A drone's battery tray slides in from the front between two guides. This is the right one, 200 a year. Datum: the floor plate's top, at the bay's centre; x forward, y to the right, in mm.

- Tray: 2 thick, underside at height 8, edge at y 80. From x 104 to 122 it widens to y 90.
- A 4 mm spring pin in the tray at (114, 83) locks it home. Its end is at height 0.5 when down, 4.5 when lifted, and must ride up by itself.
- Screws from below at (±55, 79.4).
- Posts beside them, inner faces at y 83.
- The guide carries two payload hangers under the floor, on M3 screws at x ±106, y 75 and 91. Each pulls down 168 N, to be led to the posts.
- The tray must find its way in by feel.

The guide is a slide and a beam in one, so it is milled from 6061 rather than made as a light strip.

- The bar is 7 mm wide and 12 mm high, with its outer face at y 82.9, just inside the posts. Its groove is 2.25 mm high and holds 4.1 mm of the tray's edge.
- From x 83 the groove opens 4 mm down and 7 mm up, and further forward 3 mm sideways, so the tray needn't be aimed. A horn above keeps it off the bar's top.
- Pads 4 mm thick carry the hangers' screws. The bar takes 168 N x 51 mm = 8.6 N m back to the screw beside each post, at an estimated 160 MPa, still to be tested.
- In front, a ramp lifts the pin and lets it drop into a 4.6 mm hole. The front screws are countersunk, out of the tray's way.
- Three pockets underneath save mass, clear of the tapped holes.

CAD program (FreeCAD, mm):

```python
"""Right tray guide. The origin lies on the floor plate's top, 79.4 to the right of the bay's centre, and y runs to the left."""

import math

import FreeCAD as App
import Part
from FreeCAD import Vector

M3 = 3
M3_CLEAR = 3.2
TAP_DRILL, THREAD_DEPTH, SHORT_THREAD, UNDER_TAP = 2.5, 7.5, 6, 1  # blind M3 holes
POCKET_ROUND = 2.6
COUNTERSINK_D = 6.72  # ISO 10642 M3
PLATE_T = 2
WAIST_ROUND = 5.5
SIDE_POST = (55, 85.5)
BRACE_END = 123
GUIDE_BACK, GUIDE_W, GUIDE_H, GUIDE_Y = -85, 7, 12, 79.4
GUIDE_POCKETS, GUIDE_POCKET_W, GUIDE_LEDGE = ((-82, -65), (-50, 50), (65, 82)), 5, 1.2  # in its underside, clear of the posts
FUNNEL, HORN_H = (83, 94), 19  # the groove opens 4 down and 7 up between these stations
FLARE, FLARE_W, FLARE_WALL, FLARE_H = 96.5, 3, 1.5, 15  # and from this one on, sideways
PAD, PAD_T, PAD_CORNER = (9, 25), 4, 2  # the hangers' screws go through the guide's ends
LOCK_RIM, RAMP_START, RAMP_TOE = 4, 3, 0.4  # the ramp lifts the plunger's pin and ends RAMP_START before its hole's axis
TRAY_LIFT, TRAY_PLAY = 8, 0.25
TRAY_HALF_W = 80
RAIL_Y = 83
HANGER_X = 106
HANGER_SCREW_PITCH = 16
PLUNGER_X = 114
PLUNGER_PIN = 4
PLUNGER_HOLE = PLUNGER_PIN + 0.6


def outline(*corners):
    """A flat face with these corners. A corner's third number, if any, is its rounding radius."""
    points = [Vector(corner[0], corner[1], 0) for corner in corners]
    paths = []
    for i, corner in enumerate(corners):
        point = points[i]
        if len(corner) == 2:
            paths.append([point])
            continue
        radius = corner[2]
        back = (points[i - 1] - point).normalize()
        ahead = (points[(i + 1) % len(points)] - point).normalize()
        half_angle = back.getAngle(ahead) / 2
        reach = radius / math.tan(half_angle)
        middle = (back + ahead).normalize() * (radius / math.sin(half_angle) - radius)
        paths.append([point + back * reach, point + middle, point + ahead * reach])
    edges = []
    for i, path in enumerate(paths):
        edges.append(Part.LineSegment(paths[i - 1][-1], path[0]).toShape())
        if len(path) == 3:
            edges.append(Part.Arc(*path).toShape())
    return Part.Face(Part.Wire(edges))


def upright(face, y):
    """Stands a face drawn in XY up in the XZ plane, at this y."""
    return face.rotated(Vector(0, 0, 0), Vector(1, 0, 0), 90).translated(Vector(0, y, 0))


def slot(start, end, width, height):
    """A round-ended slot along x, from z = 0 up."""
    r = width / 2
    a, b = start + r, end - r
    wire = Part.Wire([
        Part.LineSegment(Vector(a, -r, 0), Vector(b, -r, 0)).toShape(),
        Part.Arc(Vector(b, -r, 0), Vector(end, 0, 0), Vector(b, r, 0)).toShape(),
        Part.LineSegment(Vector(b, r, 0), Vector(a, r, 0)).toShape(),
        Part.Arc(Vector(a, r, 0), Vector(start, 0, 0), Vector(a, -r, 0)).toShape(),
    ])
    return Part.Face(wire).extrude(Vector(0, 0, height))


def tapped_hole(x, y, depth=THREAD_DEPTH):
    """A blind M3 hole, up from the underside."""
    thread = Part.makeCylinder(M3 / 2, depth, Vector(x, y, 0))
    return thread.fuse(Part.makeCylinder(TAP_DRILL / 2, depth + UNDER_TAP, Vector(x, y, 0)))


GROOVE_Y, PAD_Y, PAD_X = TRAY_HALF_W + TRAY_PLAY - GUIDE_Y, RAIL_Y - GUIDE_Y, HANGER_X - PAD[0] / 2  # in the left guide


def guide_wall():
    """In plan, what stands above the guide's pads: the bar, and its flared front end."""
    half, lip = GUIDE_W / 2, GROOVE_Y + FLARE_W
    return outline((-PAD_X, -half), (FUNNEL[1], -half), (FUNNEL[1], GROOVE_Y), (FLARE, GROOVE_Y), (PAD_X, lip), (PAD_X, lip + FLARE_WALL),
                   (FLARE, half, WAIST_ROUND), (-PAD_X, half))


def guide_sole():
    """In plan, what lies on the floor plate: the bar, a pad over each hanger and the block with the lock's hole."""
    half, pad_front = GUIDE_W / 2, PAD_X + PAD[0]
    right, left = PAD_Y - PAD[1] / 2, PAD_Y + PAD[1] / 2
    return outline(
        (-pad_front, right, PAD_CORNER), (-PAD_X, right, PAD_CORNER), (-PAD_X, -half, POCKET_ROUND),
        (PAD_X, -half, POCKET_ROUND), (PAD_X, right, PAD_CORNER), (pad_front, right, PAD_CORNER), (pad_front, -half, POCKET_ROUND),
        (BRACE_END, -half), (BRACE_END, PAD_Y + LOCK_RIM),
        (pad_front, PAD_Y + LOCK_RIM, POCKET_ROUND), (pad_front, left, PAD_CORNER), (PAD_X, left, PAD_CORNER),
        (PAD_X, GROOVE_Y + FLARE_W + FLARE_WALL, POCKET_ROUND), (FLARE, half, WAIST_ROUND),
        (-PAD_X, half, POCKET_ROUND), (-PAD_X, left, PAD_CORNER), (-pad_front, left, PAD_CORNER))


def guide_side():
    """Seen from the side: a tail to the rear hanger, the bar, the horn that keeps the tray off the bar's top, and the plunger's ramp."""
    back = -PAD_X - PAD[0]
    return outline((back, 0), (BRACE_END, 0), (BRACE_END, RAMP_TOE), (PLUNGER_X + RAMP_START, PAD_T), (PAD_X, PAD_T), (PAD_X, FLARE_H), (FUNNEL[1], HORN_H),
                   (FUNNEL[0], GUIDE_H, POCKET_ROUND), (GUIDE_BACK, GUIDE_H), (GUIDE_BACK, TRAY_LIFT, POCKET_ROUND), (-PAD_X, PAD_T), (back, PAD_T))


def guide_groove():
    """The tray's groove and its funnel, seen from the side."""
    roof = TRAY_LIFT + PLATE_T + TRAY_PLAY
    return outline((-PAD_X, TRAY_LIFT), (FUNNEL[0], TRAY_LIFT), (FUNNEL[1], PAD_T), (PAD_X, PAD_T), (PAD_X, roof + HORN_H - GUIDE_H),
                   (FUNNEL[1], roof + HORN_H - GUIDE_H), (FUNNEL[0], roof), (-PAD_X, roof))


def make_left_guide():
    """The tray's edge runs in its groove. It is also the beam that takes a rail's two hangers to the side posts, and it holds
    the lock's hole, so a payload can't part pin and hole: 168 N on each hanger stress it to an estimated 160 MPa."""
    guide = guide_sole().extrude(Vector(0, 0, PAD_T))
    guide = guide.fuse(guide_wall().extrude(Vector(0, 0, HORN_H))).removeSplitter()
    guide = guide.common(upright(guide_side(), -PAD[1]).extrude(Vector(0, 2 * PAD[1], 0)))
    guide = guide.cut(upright(guide_groove(), GROOVE_Y).extrude(Vector(0, -GUIDE_W, 0)))
    for start, end in GUIDE_POCKETS:
        guide = guide.cut(slot(start, end, GUIDE_POCKET_W, TRAY_LIFT - GUIDE_LEDGE))
    for x in (-SIDE_POST[0], SIDE_POST[0]):
        guide = guide.cut(tapped_hole(x, 0, SHORT_THREAD))
    sink = (COUNTERSINK_D - M3_CLEAR) / 2
    for y in (PAD_Y - HANGER_SCREW_PITCH / 2, PAD_Y + HANGER_SCREW_PITCH / 2):
        for x in (-HANGER_X, HANGER_X):
            guide = guide.cut(Part.makeCylinder(M3_CLEAR / 2, PAD_T, Vector(x, y, 0)))
        guide = guide.cut(Part.makeCone(M3_CLEAR / 2, COUNTERSINK_D / 2, sink, Vector(HANGER_X, y, PAD_T - sink)))
    guide = guide.cut(Part.makeCylinder(PLUNGER_HOLE / 2, PAD_T, Vector(PLUNGER_X, PAD_Y, 0)))
    return guide.removeSplitter()


left = make_left_guide()

result = left.mirror(Vector(0, 0, 0), Vector(0, 1, 0))
Part.show(result)
```
